I need the upright that holds up a rear corner of a competition robot's deck. It stands on the 2.5 mm web of an aluminium channel and carries the underside of a 4 mm plastic deck 156 mm higher. Both have a hole for an M4 screw on the same vertical axis, and that axis is the datum. A side wall's inner face lies 5 mm outboard of it, and the upright should back that wall up. A rear door closes 8 mm behind the axis.

When the deck is shoved sideways, allow 50 N at the top of this piece. It's used indoors and gets knocked about in transport. We need two a year.

With 50 N at the top and no help from the deck, the foot sees 50 x 156 = 7.8 N m. A 10 mm square bar of 6061 has about 164 mm³ left around its end thread, so the stress is 48 MPa, far below yield. The square section also puts a flat face exactly against the wall 5 mm away, which a round rod wouldn't, and stays 3 mm clear of the door.

The bar is sawn to 156 mm, and each end has an M4 thread 10 mm deep on the axis. That takes a screw through the web below and one through the deck above, with no brackets. A row of fifteen 4.2 mm cross holes at 8 mm pitch runs from 20 to 132 mm up. Bending at the lowest of them is 50 x 136 = 6.8 N m on 154 mm³, or 44 MPa, so the row doesn't weaken the post. Tumbling takes off the saw burrs.

CAD program (CadQuery, mm):

```python
"""Post."""

import math
import cadquery as cq

M4 = 4
M4_CORE = 3.3
TAP_RUN_OUT = 3
AXLE_Z = 52
CHANNEL = 48
GRID = 8
CHANNEL_TOP = AXLE_Z + CHANNEL / 2
DECK_T = 4
DECK_TOP = 236
DECK_Z = DECK_TOP - DECK_T
POST = 10
POST_L, POST_TAP_DEPTH = DECK_Z - CHANNEL_TOP, 10
POST_HOLES, POST_HOLE_D = [20 + GRID * k for k in range(15)], 4.2


def tapped_hole(depth):
    """M4, with the tap drill's run-out and point."""
    end = depth + TAP_RUN_OUT
    return (
        cq.Workplane("XZ")
        .polyline([(0, 0), (M4 / 2, 0), (M4 / 2, -depth), (M4_CORE / 2, -depth), (M4_CORE / 2, -end),
                   (0, -end - M4_CORE / 2 / math.tan(math.radians(59)))])
        .close()
        .revolve(360, (0, 0, 0), (0, 1, 0))
    )


def make_post():
    thread = tapped_hole(POST_TAP_DEPTH)
    holes = (
        cq.Workplane("YZ")
        .pushPoints([(0, z) for z in POST_HOLES])
        .circle(POST_HOLE_D / 2)
        .extrude(POST, both=True)
    )
    return (
        cq.Workplane("XY")
        .box(POST, POST, POST_L, centered=(True, True, False))
        .cut(thread.translate((0, 0, POST_L)))
        .cut(thread.rotate((0, 0, 0), (1, 0, 0), 180))
        .cut(holes)
    )


result = make_post()
```
